This hub carries a glass encoder disc on the end of a motor shaft. Distances run from the shaft's end face, away from the motor.

- Shaft end: 7.99 mm, straight for 8 mm, with an M3 thread in its centre.
- A shim, 0.5 mm nominal and picked from 0.1 to 0.9 mm, goes between shaft end and hub to set the disc's position.
- Disc: 12.1 mm bore, 32 mm outside, 1 mm thick, from 1.2 to 2.2 mm. It is centred on the hub within 0.005 mm, then glued.
- A photo sensor with its mask stands from 2.45 to 4.0 mm, no nearer the axis than 10.5 mm. The circuit board begins at 4.0 mm and has an 8 mm centre hole.
- On the motor's side, a fixed web with a 14 mm bore surrounds the hub. A shroud on the web encloses the disc's rim and ends 0.4 mm short of the board.
- The disc must be turned to its angle and locked with the board in place.
- 6000 rpm; 40,000 a year.

The disc can run only as true as the hub, so the bore, the disc's seat and its flange are turned in one chucking. 6061-T6 cuts quickly and adds little inertia.

One M3 screw through the end clamps the hub on the shim and shaft end. Its 5.5 mm head sits inside the board's 8 mm hole, where a key can reach it. Until it is tight the hub is free to turn, but with the board in place only a ring 1.25 mm wide round the screw's head can be reached, and a smooth ring would give no grip. So that ring has two opposite holes, 0.8 mm across and 1.5 mm deep on a 6.8 mm circle, for a tubular pin key that fits round the head and lets the screw's key through. The holes lie 0.25 mm outside the head and 0.2 mm inside the edge of the board's hole, and leave 1.2 mm of floor above them. A side screw would be hidden by the web and would push the hub off centre.

The 8 mm bore has 0.01 mm of play and holds 5.3 mm of the shaft with the nominal shim. A 2.7 mm floor carries the screw.

The disc's seat is 12 mm, so the disc can move 0.05 mm each way for centring. The web still clears it by 1 mm. The flange behind the glass is 20 mm across and 1 mm thick: wide enough for glue, yet 0.5 mm clear of the sensor.

The model, in CadQuery:

```python
"""Encoder hub. Its screw clamps it on the shim and the shaft's end once the disc's U, V and W tracks are aligned with the magnets.

Origin: the middle of the end face under the screw's head; z points toward the motor, and the shaft's end is at z = 3.2 with the nominal shim.
The constants that end in _Z run the same way, but from the outside of the motor's rear cover.
"""

import cadquery as cq

LEAD_IN = 0.3
CLEARANCE = {2: 2.4, 2.5: 2.9, 3: 3.4}  # holes for screws, ISO 273 medium
STUB_D = 8
SHAFT_REAR_Z = 13
OPTICAL_GAP = 0.25
ENCODER_HUB_D, ENCODER_HUB_L, ENCODER_FLANGE_D, ENCODER_FLANGE_T = 12, 8.5, 20, 1
PIN_HOLE_PCD, PIN_HOLE_D, PIN_HOLE_DEPTH = 6.8, 0.8, 1.5  # for the tubular key that turns the hub through the board's hole
SENSOR, MASK = (5, 7, 1), (4.4, 6, 0.55)
SHIM = (4, 7.9, 0.5)  # DIN 988, picked for each motor to set the optical gap within 0.03; heat opens the gap by 0.06
BOARD_Z = 9
CODE_DISC_Z = BOARD_Z + SENSOR[2] + MASK[2] + OPTICAL_GAP
ENCODER_HUB_Z = CODE_DISC_Z - ENCODER_FLANGE_T


def hub_outline():
    """Corners (radius, z) of the encoder hub, from its screw hole round the outside and into its bore."""
    r, seat = ENCODER_HUB_D / 2, SHAFT_REAR_Z - SHIM[2] - ENCODER_HUB_Z
    return [(CLEARANCE[3] / 2, 0), (ENCODER_FLANGE_D / 2, 0), (ENCODER_FLANGE_D / 2, ENCODER_FLANGE_T), (r, ENCODER_FLANGE_T), (r, ENCODER_HUB_L - LEAD_IN), (r - LEAD_IN, ENCODER_HUB_L),
            (STUB_D / 2 + LEAD_IN, ENCODER_HUB_L), (STUB_D / 2, ENCODER_HUB_L - LEAD_IN), (STUB_D / 2, seat), (CLEARANCE[3] / 2, seat)]


pin_holes = (
    cq.Workplane("XY")
    .polarArray(PIN_HOLE_PCD / 2, 0, 360, 2)
    .circle(PIN_HOLE_D / 2)
    .extrude(PIN_HOLE_DEPTH)
)

hub = (
    cq.Workplane("XZ")
    .polyline(hub_outline())
    .close()
    .revolve(360, (0, 0, 0), (0, 1, 0))
    .cut(pin_holes)
)

result = hub
```
